Open ends of square steel tube on an outdoor table have to be closed against rain and fingers. The tube measures 20 mm outside with 2 mm corner radii, and 18 mm inside with 1 mm radii. Four ends a table make 80,000 a year. Two of them are the tops of uprights: there an M6 hinge bolt crosses the tube 8 mm below its end, a second M6 screw crosses at right angles with its upper side 15 mm below the end, and a hinged bracket sweeps past at 14.5 mm from the hinge bolt's axis. The other two are the horizontal ends of the table top's rear bar, without bolts; once they are plugged, the top's woven edge is worked over them. The part carries no load but must not work loose.

A plain plug's shank would meet the hinge bolt, so this one has a 6.5 mm cross hole 8 mm below its head. In the uprights the bolt then pins it. In the horizontal ends the press fit holds it until the weave covers its head; from then on it cannot come out, even where a wide bore leaves the fit slack. The hole does no harm there, so one moulding serves all four.

Soft LDPE suits a press fit. Only the first 3 mm of the shank is tight, 0.08 mm over the bore; below that it tapers by 1° a side to enter easily. The shank is 14 mm long, which surrounds the hole and stops 1 mm short of the second screw. It is hollow, with walls that thin from 1.5 mm under the head to 1.2 mm at the open end.

The head covers the tube's full 20 mm and is 1.5 mm thick with a rounded edge, so its corner stays inside the bracket's sweep. The mould parts under the head, and one side pin forms the cross hole.

The part in FreeCAD (millimetres):

```python
"""Plug. Closes an upright, where the hinge bolt passes through it, or an end of the rear bar. Its head stands on z = 0."""

import math

import FreeCAD as App
import Part
from FreeCAD import Vector

TUBE, WALL, TUBE_R = 20, 1, 2
PLUG_HEAD, PLUG_EDGE_R, PLUG_L, PLUG_SEAT, PLUG_WALL, PLUG_TIGHT = 1.5, 1, 14, 3, 1.5, 0.08
HINGE_Z = 361
FRAME_H = 369
M6_CLEAR = 6.5
DRAFT = 2


def rounded_square(side, radius, z):
    h = side / 2
    c = h - radius
    up = Vector(0, 0, 1)
    return Part.Wire([
        Part.makeLine(Vector(h, -c, z), Vector(h, c, z)),
        Part.makeCircle(radius, Vector(c, c, z), up, 0, 90),
        Part.makeLine(Vector(c, h, z), Vector(-c, h, z)),
        Part.makeCircle(radius, Vector(-c, c, z), up, 90, 180),
        Part.makeLine(Vector(-h, c, z), Vector(-h, -c, z)),
        Part.makeCircle(radius, Vector(-c, -c, z), up, 180, 270),
        Part.makeLine(Vector(-c, -h, z), Vector(c, -h, z)),
        Part.makeCircle(radius, Vector(c, -c, z), up, 270, 360),
    ])


def drafted_square(side, radius, z_start, z_end, draft):
    inset = abs(z_end - z_start) * math.tan(math.radians(draft))
    start = rounded_square(side, radius, z_start)
    end = rounded_square(side - 2 * inset, radius - inset, z_end)
    return Part.makeLoft([start, end], True, True)


bore = TUBE - 2 * WALL
head = drafted_square(TUBE, TUBE_R, 0, PLUG_HEAD, DRAFT)
top_edges = [e for e in head.Edges if e.BoundBox.ZMin > PLUG_HEAD - 0.01]
head = head.makeFillet(PLUG_EDGE_R, top_edges)

seat_side = bore + PLUG_TIGHT
seat_r = TUBE_R - WALL + PLUG_TIGHT / 2
seat = Part.Face(rounded_square(seat_side, seat_r, 0)).extrude(Vector(0, 0, -PLUG_SEAT))
skirt = drafted_square(seat_side, seat_r, -PLUG_SEAT, -PLUG_L, DRAFT / 2)

hollow = drafted_square(bore - 2 * PLUG_WALL, TUBE_R - WALL, 0, -PLUG_L, -DRAFT / 4)
bolt_hole = Part.makeCylinder(
    M6_CLEAR / 2, TUBE, Vector(-TUBE / 2, 0, HINGE_Z - FRAME_H), Vector(1, 0, 0)
)

result = head.fuse(seat).fuse(skirt).cut(hollow).cut(bolt_hole)
Part.show(result)
```
